The back of a 63 mm motor carries an encoder and live 24 V tabs that need a cover; 3,000 a year, V0 flame rating, indoors to 45 C.

Zero is the motor's rear face on its axis. The encoder is 13 mm high and 21 mm wide, and reaches 24 mm to one side. The tabs stand 6 mm high, 21 mm out on the other. Two M3 threads lie 16.5 mm either side of the axis, square to that line, for 8 mm screws with 5.5 mm heads, driven from behind.

One 5 mm cable and two 2.2 mm leads leave on the axis through a rubber grommet for a 12 mm hole in a 2 mm wall. A tie behind it, with a head about 5 mm wide, takes any pull. Room: 60 mm behind the motor, a rail 35 mm from the axis in front, a wall 34 mm behind. The line through the two threads runs from rail to wall.

A closed shape with screw wells and a cable hole is a moulding job, and PC-ABS in a V0 grade answers the flame rating.

The cap is a cup 65 mm across its open rim, so it covers the motor's edge and stays 2.5 mm off the rail. It is 41 mm long. Its 2 mm wall leaves 39 mm inside: 13 for the encoder, the rest for the tie and for bending the leads from their tabs to the axis. The last 6 mm narrow to a 52 mm crown, which has the 12 mm grommet hole.

Two wells run the full length, so a long driver reaches the screws. Their floors are 3 mm thick, which leaves 5 mm of screw in the motor. They clear the encoder by just under 1 mm.

The barrel has 1 degree of draft and pulls off its core without slides. A small duct, 14 mm wide, stands out on one side. It reaches 35.5 mm from the axis, but at 45 degrees to the line of the screws, so it comes no nearer to the rail or the wall than the barrel does.

The model, in CadQuery:

```python
"""Motor cap."""

import math
import cadquery as cq

DRAFT = 1
CAP_D, CAP_L, CAP_END_D, CAP_END_L, CAP_WALL, CAP_WELL, GROMMET_D = 65, 35, 52, 6, 2, 16.5, 12
DUCT_W, DUCT_R, DUCT_L, DUCT_ANGLE = 14, 35.5, 26, 45


def tan(degrees):
    return math.tan(math.radians(degrees))


def rim(r):
    return lambda e: e.geomType() == "CIRCLE" and abs(e.radius() - r) < 1e-4


CAP_SCREWS = [(0, CAP_WELL), (0, -CAP_WELL)]
CAP_H = CAP_L + CAP_END_L


def cap_body(inset):
    """The cap's outside, or with its wall as the inset the room inside it."""
    shoulder, crown = CAP_D - 2 * inset - 2 * CAP_L * tan(DRAFT), CAP_END_D - 2 * inset
    barrel = (
        cq.Workplane("XZ")
        .polyline([
            (0, 0),
            (CAP_D / 2 - inset, 0),
            (shoulder / 2, CAP_L - inset),
            (crown / 2, CAP_L - inset),
            (crown / 2 - CAP_END_L * tan(3), CAP_H - inset),
            (0, CAP_H - inset),
        ])
        .close()
        .revolve(360, (0, 0), (0, 1))
        .edges().filter(rim(shoulder / 2)).fillet(3 - inset)
        .edges().filter(rim(crown / 2)).fillet(0.5 + inset / 2)
        .faces(">Z").edges().fillet(3 - inset)
    )
    x0, x1 = CAP_D / 2 - 8, DUCT_R - inset
    duct = (
        cq.Workplane("XY")
        .placeSketch(cq.Sketch().rect(x1 - x0, DUCT_W - 2 * inset).vertices().fillet(3 - inset))
        .extrude(DUCT_L - inset, taper=DRAFT)
        .faces(">Z").edges().fillet(0.5)
        .translate(((x0 + x1) / 2, 0, 0))
        .rotate((0, 0, 0), (0, 0, 1), DUCT_ANGLE)
    )
    return barrel.union(duct)


# screw wells
wells = cq.Workplane("XY").pushPoints(CAP_SCREWS).circle(5).extrude(CAP_H - 1, taper=-DRAFT)
heads = cq.Workplane("XY", origin=(0, 0, 3)).pushPoints(CAP_SCREWS).circle(3.3).extrude(CAP_H - 3, taper=-DRAFT)
shanks = cq.Workplane("XY").pushPoints(CAP_SCREWS).circle(3.4 / 2).extrude(3, taper=-DRAFT)
grommet = cq.Workplane("XY", origin=(0, 0, CAP_L)).circle(GROMMET_D / 2).extrude(CAP_END_L)

cap = cap_body(0).cut(cap_body(CAP_WALL)).union(wells).cut(heads).cut(shanks).cut(grommet)

result = cap
```
